Inside a camera stand's lifting column, a ball nut raises a square tube by this plate, which closes the tube's lower end. Measured from the column's axis, the tube is 166 mm square with 12 mm corners and M6 ports at (±73, ±73). The nut's flange lies on top: a 36 mm spigot reaches 5 mm down, and six M6 screws sit on a 47 mm circle at 0, 45, 135, 180, 225 and 315°. Two masts stand on the plate, with M8 threads at (±20, 56) and (±20, −56). Fixed 25 mm rods pass through at (43, 29) and (−43, −29), and carry 40 mm rubber stops that end the rise against the plate. The masts' feet are 60 mm wide and reach from y = ±48 to ±64. A belt pulls each mast down with 1,440 N, or one with 2,880 N if the other's belt fails; the belts run inward of the masts, so the pull acts at y = ±29. Yearly need: 40.

The load comes down at the masts and is held up by the nut's screws, so the plate bends between them. It is 6061-T6, milled from plate, 166 mm square to match the tube and 12 mm thick.

The belts' pull acts 12.4 mm outward of the nut's outer screws, where holes leave about 125 mm of width: 1,440 × 12.4/(125 × 12²/6) = 6 MPa. It acts 19 mm inward of the masts' inner faces, and bends the plate more there. On a mast's 60 mm width alone that is 1,440 × 19/(60 × 12²/6) = 19 MPa, or 38 MPa on one mast. The alloy bears several times that. The thickness also gives the nut's M6 screws room for 10 mm of thread, which matters because the plate hangs from them.

The 36 mm bore centres the nut, with a 0.5 mm lead-in at the top. The rods get 29 mm holes, 2 mm clear all round, yet small enough to leave a 5.5 mm wide ring for the rubber stops to land on. Plain holes of 6.6 and 9 mm take the tube's and the masts' screws from below.

The part in FreeCAD (millimetres):

```python
"""Nut plate."""

import math

import FreeCAD as App
import Part
from FreeCAD import Vector

CLEARANCE = {3: 3.4, 4: 4.5, 5: 5.5, 6: 6.6, 8: 9}
LEAD_IN = 0.5
TUBES = {"outer": (190, 72, 619), "middle": (166, 239, 752), "inner": (142, 348, 893)}  # across, bottom, top
TUBE_CORNER = 12
PORT_INSET = 10
NUT_D = 36
NUT_PCD = 47
NUT_ANGLES = (0, 45, 135, 180, 225, 315)
PLATE_T = 12
MAST_SCREWS = [(-20, 56), (20, 56)]
STAGE_TURNS = (0, 180)  # two stage belts, each on its own mast; either alone holds the head
STAGE_Y = 29
ROD_D = 25
ROD_X = 43
CENTRE = [(0, 0)]


def polar(radius, angle):
    return radius * math.cos(math.radians(angle)), radius * math.sin(math.radians(angle))


def moved(points, by=(0, 0), turn=0):
    """The points shifted, then turned about the origin."""
    c, s = polar(1, turn)
    return [((x + by[0]) * c - (y + by[1]) * s, (x + by[0]) * s + (y + by[1]) * c, *rest) for x, y, *rest in points]


def both_stages(points):
    return [p for turn in STAGE_TURNS for p in moved(points, turn=turn)]


def ports(tube):
    reach = TUBES[tube][0] / 2 - PORT_INSET
    return [(x, y) for x in (-reach, reach) for y in (-reach, reach)]


NUT_SCREWS = [polar(NUT_PCD / 2, a) for a in NUT_ANGLES]
RODS = both_stages([(ROD_X, STAGE_Y)])


def block(x0, x1, y0, y1, z0, z1, radius=0):
    box = Part.makeBox(x1 - x0, y1 - y0, z1 - z0, Vector(x0, y0, z0))
    if not radius:
        return box
    upright = [e for e in box.Edges if e.BoundBox.ZLength > (z1 - z0) / 2]
    return box.makeFillet(radius, upright)


def bore(shape, diameter, z0, z1, at=CENTRE):
    return shape.cut([Part.makeCylinder(diameter / 2, z1 - z0, Vector(x, y, z0)) for x, y in at])


def lead_in(shape, diameter, mouth, way, at=CENTRE, size=LEAD_IN):
    """A 90 degree cone at the mouth of holes that run from there along way (1 or -1)."""
    radii = (diameter / 2 + size, diameter / 2)[::way]
    base = min(mouth, mouth + way * size)
    return shape.cut([Part.makeCone(*radii, size, Vector(x, y, base)) for x, y in at])


half = TUBES["middle"][0] / 2
plate = block(-half, half, -half, half, 0, PLATE_T, TUBE_CORNER)
plate = bore(plate, NUT_D, 0, PLATE_T)
plate = lead_in(plate, NUT_D, PLATE_T, -1)
plate = bore(plate, 6, 0, PLATE_T, NUT_SCREWS)
plate = bore(plate, CLEARANCE[6], 0, PLATE_T, ports("middle"))
plate = bore(plate, CLEARANCE[8], 0, PLATE_T, both_stages(MAST_SCREWS))
plate = bore(plate, ROD_D + 4, 0, PLATE_T, RODS)

result = plate
Part.show(result)
```
